A robot's hand is tilted by a small drive whose output is the hand flange itself. This part holds that drive to the two cheeks of the wrist. The datum is the wrist's bend axis. The cheeks' front edges lie 30 mm ahead of it, with M3 threads at ±28 mm, 28 and 38 mm below the axis. The drive's axis points forward, 70 mm below. Its body is 64 mm across, its shoulder 30 mm ahead, and its 47 mm nose ends at the flange, 37 mm ahead. Six M3 screws on a 57 mm circle must pass through this part and the drive, and two 4.5 mm heads on that circle clock it. Hands are bolted on in front, so nothing may reach the flange's plane. One cheek has a 71 mm bearing eye round the bend axis, which stands ahead of its front edge down to 21.5 mm below the axis: keep 36 mm from that axis, and at least 22 mm below it. The bend drive peaks at 19 N m. Two go in each of ten robots a year.

Only 7 mm lie between the drive's shoulder and the flange's plane, and the hand needs some air. That makes this a 6 mm plate, 1 mm behind the flange, with its screw heads sunk into it. The long screws through the drive are sunk 3 mm, flush, which leaves 3 mm of metal under their heads. Those into the cheeks stand 0.5 mm proud, still 0.5 mm short of the flange's plane.

So thin a plate must be strong. Between the cheeks' screws and the drive it is 65 mm wide, less two 6.5 mm counterbores: 52 × 6²/6 = 312 mm³. The peak of 19 N m gives 61 MPa, easy for 7075.

The outline is a 70 mm disc round the drive, blended into a tab that runs up to the cheeks. It covers the drive's edge and gives the hand a plain round surface behind it. The tab ends 23 mm below the bend axis, about 38 mm from it at the nearest corner. The nose bore centres the drive.

The part in FreeCAD (millimetres):

```python
"""Wrist plate."""

import math
import FreeCAD as App
import Part
from FreeCAD import Vector

WRIST = 70
LEAD = 0.4  # lead-in chamfer of seats and spigots
CLEARANCE = 3.4
COUNTERBORE = 6.5
Y = Vector(0, 1, 0)


def circle_of(count, pcd, start=0, u=0, v=0):
    turns = [math.radians(start + 360 * k / count) for k in range(count)]
    return [(u + pcd / 2 * math.cos(t), v + pcd / 2 * math.sin(t)) for t in turns]


def grid(us, vs):
    return [(u, v) for u in us for v in vs]


W14_NOSE = 47
W14_SEAT = 7
W14_PCD = 57
CAP_HEAD = 4.5

WRIST_WIDE = 31
HAND_Y = -37
HAND_D = 70
WRIST_TOP = HAND_Y + W14_SEAT
WRIST_BOLTS = grid((-28, 28), (-28, -38))
SLEEVE_BOLTS = circle_of(6, W14_PCD, 0, 0, -WRIST)  # sunk: their heads stay 1 below the hand flange


def clear(spots, head, sink):
    """Clearance holes for a set of screws, with counterbores sink deep."""
    holes = []
    for x, z in spots:
        start = Vector(x, head - sink, z)
        shank = Part.makeCylinder(CLEARANCE / 2, WRIST_TOP + 1 - start.y, start, Y)
        holes.append(shank.fuse(Part.makeCylinder(COUNTERBORE / 2, sink, start, Y)))
    return holes


def outline(y):
    """A disc and a rectangle united, with a radius wherever they meet."""
    r, blend = HAND_D / 2, 7
    side, top = WRIST_WIDE + 1.5, -23
    u = side + blend
    v = math.sqrt((r + blend) ** 2 - u ** 2)
    a = math.atan2(v, u)

    def at(x, z):
        return Vector(x, y, z - WRIST)

    on_disc = (r * math.cos(a), r * math.sin(a))
    crown = (u - blend * math.cos(a / 2), v - blend * math.sin(a / 2))
    right, left = Vector(side, y, top), Vector(-side, y, top)
    edges = [
        Part.Arc(at(-on_disc[0], on_disc[1]), at(0, -r), at(*on_disc)).toShape(),
        Part.Arc(at(*on_disc), at(*crown), at(side, v)).toShape(),
        Part.makeLine(at(side, v), right),
        Part.makeLine(right, left),
        Part.makeLine(left, at(-side, v)),
        Part.Arc(at(-side, v), at(-crown[0], crown[1]), at(-on_disc[0], on_disc[1])).toShape(),
    ]
    return Part.Face(Part.Wire(edges))


plate = outline(HAND_Y + 1).extrude(Vector(0, WRIST_TOP - HAND_Y - 1, 0))

# The bore for the nose, and two holes for the heads that clock it.
plate = plate.cut(Part.makeCylinder(W14_NOSE / 2, W14_SEAT + 1, Vector(0, HAND_Y, -WRIST), Y))
plate = plate.cut(Part.makeCone(W14_NOSE / 2, W14_NOSE / 2 + LEAD, LEAD, Vector(0, WRIST_TOP - LEAD, -WRIST), Y))
for x, z in circle_of(2, W14_PCD, 90, 0, -WRIST):
    plate = plate.cut(Part.makeCylinder((CAP_HEAD + 0.2) / 2, W14_SEAT + 1, Vector(x, HAND_Y, z), Y))

for hole in clear(SLEEVE_BOLTS, HAND_Y + 4, 4) + clear(WRIST_BOLTS, WRIST_TOP - 3.5, 4):
    plate = plate.cut(hole)

result = plate.removeSplitter()
Part.show(result)
```
